- Keeps a hard wrist stay and its two rivet heads off the skin at the thumb side of the wrist.
- The stay's back, measured from its middle: a slot outline 55 mm long and 28 mm wide. A flat 12 mm long stands 3 mm proud in the middle, and slopes run from it down to both ends. Toward the elbow the stay's lower edge is cut flush with the forearm shell's rim, up to about 5 mm inside that outline.
- Rivet pockets, 7.8 mm across, lie 13.5 mm to either side of the middle.
- Between stay and gloved wrist there is 1.6 mm, and only 1 mm at the thumb's root. The pad may be squeezed to fit.
- It is worn for half an hour at a time, over the leather of a glove, and pressed hardest when the hand lifts in its splint.
- 40 a year.

Skin pressure peaks at hard edges, so the pad covers the stay's whole outline, 55 x 28 mm with round ends. It runs unbroken over both rivet pockets and hides their rims. Where the stay is cut at the shell's rim, the foam stands up to about 5 mm past the hard edge as a soft lip.

Foam cut from sheet is soft enough to follow the slopes and the 3 mm rise without being moulded. It is glued down, so it can't creep off the stay.

I make it 2 mm thick. In the 1.6 mm gap it is squeezed by a fifth, which keeps it in touch with the wrist. At the thumb's root it is squeezed by half, and that is the spot to watch in the first fittings.

The part in CadQuery (millimetres):

```python
"""Thumb-side stay pad. The origin is the stay's middle, level with the ends of its back; x runs toward the elbow, and the wrist lies toward -z."""

import cadquery as cq

STAY_W = 28
STAY_BELLY, STAY_BELLY_L = 3, 12  # a stay is that much thicker in the middle, and skived toward both ends, where the wrist comes close
STAY_PAD_T = 2
RIVET_DISTANCE = 26.67  # between the stay's two rivets
RUN_OUT = 1  # the layer's profile runs past the ends of the outline that trims it


def stay_back():
    """(x, z) along a stay's back, over its belly and a little past both ends."""
    end, low = (RIVET_DISTANCE + STAY_W) / 2, -STAY_BELLY
    rise = RUN_OUT * STAY_BELLY / (end - STAY_BELLY_L / 2)
    return [(-end - RUN_OUT, rise), (-STAY_BELLY_L / 2, low), (STAY_BELLY_L / 2, low), (end + RUN_OUT, rise)]


def stay_layer(thickness):
    """A layer with a stay's outline that follows its back: above it, or below if the thickness is negative."""
    back = stay_back()
    outline = cq.Workplane("XY").slot2D(RIVET_DISTANCE + STAY_W, STAY_W).extrude(2 * STAY_W, both=True)
    return (
        cq.Workplane("XZ")
        .polyline(back + [(x, z + thickness) for x, z in back[::-1]])
        .close()
        .extrude(STAY_W, both=True)
        .intersect(outline)
    )


result = stay_layer(-STAY_PAD_T)
```
